- Job: separate a live pole from the earthed steel plate beside it, at 1000 V. Clearance 12 and creepage 20 minimum.
- Datum: panel plane and mid-height.
- Inner neighbour: an insulator side face, 198 high, from 10 to 56 out, with open pockets reaching 74 up and down and 13.5 to 49 out.
- Outer neighbour: the steel plate, 194 high, from 16 to 46 out.
- Live bars run along the pole 5 inside the insulator's side face, 56 to 62 out.
- Four 8 mm sleeves pass through, 86 up and down, 24 and 38 out.
- A 17 mm hexagon nut, 8 high, stands on the plate's inner side at mid-height, 33 out.
- Tie rods clamp the whole stack. Indoors; 10,000 a year.

It is squeezed permanently between a moulding and steel, so it needs a sheet that insulates and doesn't creep. Glass-epoxy laminate, 2 mm thick, does both. A plain outline can be drilled and routed without a forming tool.

At 200 × 46 it covers the insulator's open pockets, but for a 0.5 mm strip at the panel side. It stands 14 mm in front of the steel plate and 3 mm beyond each end. Round the front edge, the air path is 5 mm from bar to barrier, 2 across it and 14 back to the plate, 21 mm in all; round the ends it is about 16.

The sleeve holes are 8.3. A 22 mm notch, open towards the panel, clears the nut's 19.6 mm corners. Outer corners have a 2 mm radius.

The part in build123d (millimetres):

```python
"""Barrier."""

from build123d import *

BOTH = (-1, 1)
SHAFT_OUT = 33
ROD_UP = 86
ROD_MID = 31
ROD_GAP = 14
ROD_OUTS = [ROD_MID + s * ROD_GAP / 2 for s in BOTH]
RODS = [(s * ROD_UP, out) for s in BOTH for out in ROD_OUTS]
SLEEVE_HOLE = 8.3
BARRIER_T, BARRIER_UP, BARRIER_OUT, BARRIER_R = 2, 100, (14, 60), 2
BARRIER_NOTCH = 22  # round the earth nut

with BuildPart() as barrier:
    with BuildSketch():
        with Locations((0, sum(BARRIER_OUT) / 2)):
            RectangleRounded(2 * BARRIER_UP, BARRIER_OUT[1] - BARRIER_OUT[0], BARRIER_R)
        with Locations(*RODS):
            Circle(SLEEVE_HOLE / 2, mode=Mode.SUBTRACT)
        with Locations((0, SHAFT_OUT / 2)):
            SlotCenterToCenter(SHAFT_OUT, BARRIER_NOTCH, rotation=90, mode=Mode.SUBTRACT)
    extrude(amount=BARRIER_T)

result = barrier.part
```
